The head of a telescopic mast descends over its fixed foot. Its underside needs a removable floor, with a 25 mm safety cushion bonded below it that stops the mast when it touches a hand.

From the mast's axis, the carriage being at -y:
- the housing's inner faces are at x = ±153 and y = -95, meeting in 6 mm radii, and behind on an arch reaching y = 188, concentric with an outer one of 420 mm radius;
- the floor must pass over a fixed collar 186 mm square with 73 mm corner radii; it must come on and off from behind, with the mast in place;
- two side plates have M4 threads in their lower edges at x = ±106, y = -60 and 50;
- the cushion's lead comes up at x = -145, y = 20, and the cushion has a 9 mm hole under each of the four threads, for the screw's head and its key.

The cushion passes on about 30 N, anywhere, before the mast stops. Mass rides at the top of the mast, so keep it low. Make 80 a year.

A flat plate does this job, and weight counts at the top of a mast, so it is laser-cut from 2 mm aluminium.

The outline stays 0.5 mm inside the housing, so the floor comes down and away to the rear once its four screws are undone. The opening clears the collar by 3 mm and runs straight out to the front, so that the plate passes the mast. This makes it a U with arms 56.5 mm wide. The screw holes are 4.5 mm, and the lead has an 8 mm hole.

The weak place is the back. It overhangs the rear screws by 137 mm, and for the first 46 mm only the two arms carry it. A press of 30 N at the rear edge bends it up by several millimetres, at 30 × 137 / 75 = 55 N/mm². That is safe for the sheet, but the cushion's trip point there has to be tested.

CAD program (FreeCAD, mm):

```python
"""Housing floor."""

import math

import FreeCAD as App
import Part
from FreeCAD import Vector

END_R = 420
TOWER_TOP_W = 155
TOWER_FRONT = -97
TOWER_BACK = 190
TOWER_R = 8

# The outermost mast extrusion
TUBE_W = 186
TUBE_R = 73

EDGE_LEAD_AT = (-145, 20)
ALLOY_T = 2
CARRIER_W = 113
CHEEK_T = 10
CHEEK_X = CARRIER_W - ALLOY_T - CHEEK_T / 2
HOUSING_FLOOR_YS = (-60, 50)
CLEARANCE = {3: 3.4, 4: 4.5, 5: 5.5, 6: 6.6, 8: 9}
SIDES = (-1, 1)


def holes(points, d):
    """Round cutters through the floor."""
    return [Part.makeCylinder(d / 2, ALLOY_T + 2, Vector(x, y, -1)) for x, y in points]


def back_y(x, inset=0):
    """The housing's arched back at x."""
    return TOWER_BACK - END_R + math.sqrt((END_R - inset) ** 2 - x**2)


def upright_edges(shape):
    """The straight edges parallel to Z."""
    return [
        e
        for e in shape.Edges
        if len(e.Vertexes) == 2
        and e.BoundBox.XLength < 0.01
        and e.BoundBox.YLength < 0.01
    ]


def tower_plan(half, inset=0):
    """The housing's outline, as a plate."""
    x = half - inset
    front = TOWER_FRONT + inset
    back_left = Vector(-x, back_y(x, inset), 0)
    back_right = Vector(x, back_y(x, inset), 0)
    sides = Part.makePolygon([back_left, Vector(-x, front, 0), Vector(x, front, 0), back_right])
    back = Part.Arc(back_right, Vector(0, TOWER_BACK - inset, 0), back_left).toShape()
    plate = Part.Face(Part.Wire(sides.Edges + [back])).extrude(Vector(0, 0, ALLOY_T))
    corners = [e for e in upright_edges(plate) if e.CenterOfMass.y < 0]
    return plate.makeFillet(TOWER_R - inset, corners)


HOUSING_FLOOR_SCREWS = [(side * CHEEK_X, y) for side in SIDES for y in HOUSING_FLOOR_YS]


def housing_underside(inset):
    """The plate around the mast, open to the front."""
    half = TUBE_W / 2 + 3  # passes over the fixed collar
    opening = Part.makeBox(2 * half, half - TOWER_FRONT, ALLOY_T + 2, Vector(-half, TOWER_FRONT, -1))
    corners = [e for e in upright_edges(opening) if e.CenterOfMass.y > 0]
    opening = opening.makeFillet(TUBE_R + 3, corners)
    return tower_plan(TOWER_TOP_W, inset).cut(opening)


floor = housing_underside(ALLOY_T + 0.5)
floor = floor.cut(holes(HOUSING_FLOOR_SCREWS, CLEARANCE[4]) + holes([EDGE_LEAD_AT], 8))

result = floor.removeSplitter()
Part.show(result)
```
